Closes the greased gear case of a robot's drive wheel and supports the outer ends of its shafts.

- Millimetres from the wheel axle: x forward, y up, z outboard. The case's rim is at z 8.6.
- The rim follows circles of radius 21.2 at (0, 0), 15 at (44.3, -5.4) and 14.2 at (49.9, 8.5), with walls 1.6 thick.
- Screw posts at (-21, -7.6), (36, -20) and (36, 20), for 2.2 screws.
- The axle gear's acetal journal, 5 in diameter, turns at 85 rpm and reaches z 13.8.
- Fixed steel pins of 2 mm at (24, 0) and (44.3, -5.4) end at z 14.1. Their distance varies slightly from case to case.
- The gears on them reach z 13; the one at (24, 0) has a tip radius of 16.9.
- A 4 mm rod passes at (61, -7).
- The case swings through an opening in the chassis, which ends at z 16.2, and ahead of x 53.5 at z 11. Nothing may stand beyond that.
- Needed: 200,000 a year.

A journal turns directly in this cover, so it is moulded in acetal, which slides well with grease and saves a bush. The journal is acetal too, and that pair wears fast when dry, so the hole must be greased before the cover goes on. The journal's hole is 5.2 mm at its mouth, in a 7.6 mm boss.

Most of the cover is a 1.6 mm plate on the rim. Only the gear at (24, 0) and its neighbours' shaft ends need more depth, so a dome rises over them to z 15.2. It leaves about 0.8 mm round the gear's tips and stays inside the 16.2 limit. The plate ahead of it ends at z 10.2, inside the limit of 11.

Both pins must enter at once although their distance varies. One has a round 2.03 mm hole. The other has a slot 0.3 mm longer, along the line between them. Chamfered mouths guide the pins in. Small bosses there stop 0.2 mm above the gears and keep them from wandering.

Two lugs inside the rim locate the plate before the three screws go in. A notch lets the rod pass.

The model, in build123d:

```python
"""Right arm cover."""

import math
from functools import cache
from build123d import *

def polar(r, angle, about=(0, 0)):
    return about[0] + r * math.cos(math.radians(angle)), about[1] + r * math.sin(math.radians(angle))


ORIGIN = (0, 0)
THIN = 1.6
DRAFT = 0.7
PIN_DRAFT = 0.55
SMALL_BOSS = 4.8
SMALL_CLEAR = 2.5
PIN_HOLE = 2.03
PIN_SLOT = 0.3
LEAD_IN = 0.3
WHEEL_STAGES = [(0.5, 10, 50), (0.7, 13, 47), (0.8, 14, 46)]


def lay_out(stages, directions, output_turn=0):
    """Centre and turn of each shaft of a train, from the output back to the motor, with the teeth in mesh."""
    shafts = [(ORIGIN, output_turn)]
    for (module, pinion, wheel), way in zip(stages[::-1], directions):
        centre, turned = shafts[-1]
        shafts.append((polar(module * (pinion + wheel) / 2, way, centre), way + 180 + (180 + (way - turned) * wheel) / pinion))
    return shafts


WHEEL_WAYS = (0, -15, 68)
WHEEL_SHAFTS = lay_out(WHEEL_STAGES, WHEEL_WAYS)
_, SLOW_AT, FAST_AT, WHEEL_MOTOR_AT = (centre for centre, _ in WHEEL_SHAFTS)
ARM_PIVOT = (61, -7)
ROD_D = 4
ARM_LOBES = [(ORIGIN, 21.2), (FAST_AT, 15), (WHEEL_MOTOR_AT, 14.2)]
ARM_DOME = [(ORIGIN, 6.5), (SLOW_AT, 19.3), (FAST_AT, 7.5), (SLOW_AT, 19.3)]
ARM_SCREWS = [polar(22.3, 200), (36, -20), (36, 20)]
ARM_SPLIT = 8.6
ARM_DEEP = 15.2
SLEEVE_R = 14.2


def rect(x0, x1, y0, y1, r=0):
    with BuildSketch() as outline:
        with Locations(((x0 + x1) / 2, (y0 + y1) / 2)):
            RectangleRounded(abs(x1 - x0), abs(y1 - y0), r) if r else Rectangle(abs(x1 - x0), abs(y1 - y0))
    return outline.sketch


def discs(d, *points):
    with BuildSketch() as outline:
        with Locations(*points or [ORIGIN]):
            Circle(d / 2)
    return outline.sketch


def slot(length, width, at=ORIGIN):
    with BuildSketch() as outline:
        with Locations(at):
            SlotOverall(length, width)
    return outline.sketch


def hull(lobes, inset=0):
    """The outline of a band round circles (centre, radius) that are listed anticlockwise."""
    pairs = list(zip(lobes, lobes[1:] + lobes[:1]))
    normals = [math.degrees(math.atan2(b[1] - a[1], b[0] - a[0]) - math.acos((ra - rb) / math.dist(a, b))) for (a, ra), (b, rb) in pairs]
    with BuildSketch() as outline:
        with BuildLine():
            for ((a, ra), (b, rb)), before, after in zip(pairs, normals[-1:] + normals, normals):
                CenterArc(a, ra - inset, before, (after - before) % 360)
                Line(polar(ra - inset, after, a), polar(rb - inset, after, b))
        make_face()
    return outline.sketch


def drafted(outlines, z0, z1, draft=DRAFT):
    """The solids that outlines give from z0 to z1, narrowing away from z0."""
    solids = []
    for face in (f for outline in (outlines if isinstance(outlines, list) else [outlines]) for f in outline.faces()):
        solid = Solid.extrude(Pos(0, 0, z0) * face, (0, 0, z1 - z0))
        flanks = [f for f in solid.faces() if abs(f.normal_at().Z) < 0.5]
        solids.append(solid.draft(flanks, Plane((0, 0, z0), z_dir=(0, 0, z1 - z0)), draft) if draft else solid)
    return solids


def pad(outlines, z0, z1, draft=DRAFT):
    add(drafted(outlines, z0, z1, draft))


def pocket(outlines, z0, z1, draft=DRAFT):
    add(drafted(outlines, z0, z1, draft), mode=Mode.SUBTRACT)


def holes(d, points, z0, z1):
    """Cored holes that open at z0; deep ones have draft."""
    pocket(discs(d, *points), z0, z1, PIN_DRAFT if abs(z1 - z0) > 4 else 0)


def lead_in(d, points, z, way):
    """A chamfer at the mouth of holes that run from z upward (1) or downward (-1)."""
    pocket(discs(d + 2 * LEAD_IN, *points), z, z + way * 1.5 * LEAD_IN, 45)


def pin_holes(d, points, z0, z1):
    holes(d, points, z0, z1)
    lead_in(d, points, z0, 1 if z1 > z0 else -1)


@cache
def right_arm_cover():
    top = ARM_SPLIT + THIN
    with BuildPart() as cover:
        pad([hull(ARM_LOBES, 0.1), discs(SMALL_BOSS - 0.2, *ARM_SCREWS)], ARM_SPLIT, top, 0)
        pad(hull(ARM_DOME), top, ARM_DEEP)
        lug = rect(SLEEVE_R - THIN - 1.2, SLEEVE_R - THIN - 0.15, -1.5, 1.5)  # locates the cover in the arm
        pad([Pos(*WHEEL_MOTOR_AT) * Rot(0, 0, way) * lug for way in (20, 100)], ARM_SPLIT, ARM_SPLIT - 1.2, 0)
        pocket(hull(ARM_DOME, THIN), ARM_SPLIT, ARM_DEEP - THIN)
        pad(discs(7.6), ARM_DEEP - THIN, ARM_SPLIT)
        pad(discs(4.6, SLOW_AT, FAST_AT), ARM_DEEP - THIN, ARM_DEEP - THIN - 0.4, 0)
        pin_holes(5.2, [ORIGIN], ARM_SPLIT, ARM_DEEP - 1.2)
        mouth = ARM_DEEP - THIN - 0.4
        pin_holes(PIN_HOLE, [SLOW_AT], mouth, ARM_DEEP - 1)
        along = Pos(*FAST_AT) * Rot(0, 0, WHEEL_WAYS[1])  # the second pin has a slot, which takes up the scatter of their distance
        pocket(along * slot(PIN_HOLE + PIN_SLOT, PIN_HOLE), mouth, ARM_DEEP - 1, 0)
        pocket(along * slot(PIN_HOLE + PIN_SLOT + 2 * LEAD_IN, PIN_HOLE + 2 * LEAD_IN), mouth, mouth + 1.5 * LEAD_IN, 45)
        pocket([discs(SMALL_CLEAR, *ARM_SCREWS), discs(ROD_D + 0.8, ARM_PIVOT)], top, ARM_SPLIT, 0)
    return cover.part


result = right_arm_cover()
```
